The welded head of a lifting mast is open below its screen, and fingers could reach a circuit board. Close it.

Datum: lower front corner of the two cheeks, x to the rear, z up; z = 0 is the top of the steel base plate.
- The cheeks' inner faces are 144 mm apart.
- Their front edge rises straight to z = 52. It then leans forward to (-32, 72), where it meets the screen's mounting plate. The corner between is rounded to 10 mm.
- The front should follow that edge.
- The board's edge stands at x = 4.

There is no working load, only knocks from hands and cleaning. The cheeks and base plate are mild steel. One per machine, 250 a year.

This is a closing panel with one bend, so I cut and fold it from DC01 sheet, which folds cleanly and can be welded to the cheeks and the base plate.

The sheet is 2 mm thick. It starts at the cheeks' front edge and goes inward, which still leaves 2 mm to the board. The width is the full 144 mm between the cheeks, so the seams can be closed by welding.

One bend of 58° turns the upright part toward the screen. Its inner radius, on the front face, is 10 mm, the same as the cheeks' corner, so sheet and edge run level all the way. At five times the thickness, this radius is also easy on the sheet. There are no holes or flanges.

The model, in CadQuery:

```python
"""Head chin. Welded between the cheeks; it shuts the head in front of the sensor board.

Drawn in the machine's coordinates: the cheeks' lower front corner, the brief's datum, lies at x = 630, z = 1348, and y = 0 is midway between the cheeks.
"""

import math
import cadquery as cq

MAST_X = 708
MAST = 156
MAST_Z = (510, 1340)
HEAD_T = 8
CHEEK_T = 6
HEAD_CHIN_Z = 1420
CHIN_T, CHIN_R, CHIN_DROP = 2, 10, 20
SCREEN_X = 501
SCREEN_DEPTH = 89

SCREEN_BACK_X = SCREEN_X + SCREEN_DEPTH

# Along the cheeks' front edge, from the head plate up to the screen plate.
front = MAST_X - MAST / 2
bottom = (front, MAST_Z[1] + HEAD_T)
bend = (front, HEAD_CHIN_Z - CHIN_DROP)
top = (SCREEN_BACK_X + HEAD_T, HEAD_CHIN_Z)

heading = math.atan2(top[1] - bend[1], top[0] - bend[0])
turn = heading - math.pi / 2

# The outer face, CHIN_T in front of the cheeks' edge.
outer_top = (top[0] + CHIN_T * math.sin(heading), top[1] - CHIN_T * math.cos(heading))
outer_bend = (bend[0] + CHIN_T, bend[1] + CHIN_T * math.tan(turn / 2))
outer_bottom = (bottom[0] + CHIN_T, bottom[1])

chin = (
    cq.Workplane("XZ")
    .polyline([bottom, bend, top, outer_top, outer_bend, outer_bottom])
    .close()
    .extrude(MAST / 2 - CHEEK_T, both=True)
    .edges("|Y")
    .edges(cq.selectors.NearestToPointSelector((bend[0], 0, bend[1])))
    .fillet(CHIN_R)
    .edges("|Y")
    .edges(cq.selectors.NearestToPointSelector((outer_bend[0], 0, outer_bend[1])))
    .fillet(CHIN_R + CHIN_T)
)

result = chin
```
